On the rear panel of a robot's connector box there is a window for an optional connector, 74 mm wide and 18 mm high. Most machines leave without that connector, so the window needs a cover. Taking the window's centre as datum, four M4 threads lie at x ±45 and y ±10 mm. A rubber gasket, cut from 1.2 mm sheet, goes under the cover and is squeezed to 1 mm by its screws.

Around the same centre, 110 × 60 mm of flat panel is free. The cover carries no load. It must keep out cardboard dust indoors, stay presentable without upkeep, and come off with a hand tool when the connector is fitted later. Quantity: 1,500 a year.

A flat cover is enough, so I laser cut it from 2 mm 5052-H32 sheet and leave it bare. That needs no tool of its own and no paint that could chip round the screws.

The outline follows what it covers. Between the screws it is a band 28 mm high, which overlaps the window by 5 mm above and below. At each end it widens to 36 mm, with an ear round each screw: the hole's centre lies 6 mm from the end and 8 mm from the long edge. The whole length is 102 mm, so the ends overlap the window by 14 mm.

The holes are 4.5 mm for M4 screws. All corners are rounded to 5 mm, which leaves no sharp points on a panel that people reach across.

The part in CadQuery (millimetres):

```python
"""Blanking plate."""

import cadquery as cq

CLEAR = {3: 3.4, 4: 4.5, 5: 5.5, 6: 6.6, 8: 9, 10: 11, 12: 13.5, 16: 17.5}
BLANK_PITCH = (90, 20)

BLANK_SIDE = [(-51, -18), (-39, -18), (-34, -14), (34, -14), (39, -18), (51, -18)]  # with an ear for each screw
BLANK_R, BLANK_T = 5, 2
outline = [(side * x, side * y) for side in (1, -1) for x, y in BLANK_SIDE]

result = (
    cq.Workplane("XY")
    .polyline(outline)
    .close()
    .extrude(BLANK_T)
    .edges("|Z")
    .fillet(BLANK_R)
    .faces(">Z")
    .workplane(origin=(0, 0, 0))
    .rarray(*BLANK_PITCH, 2, 2)
    .hole(CLEAR[4])
)
```
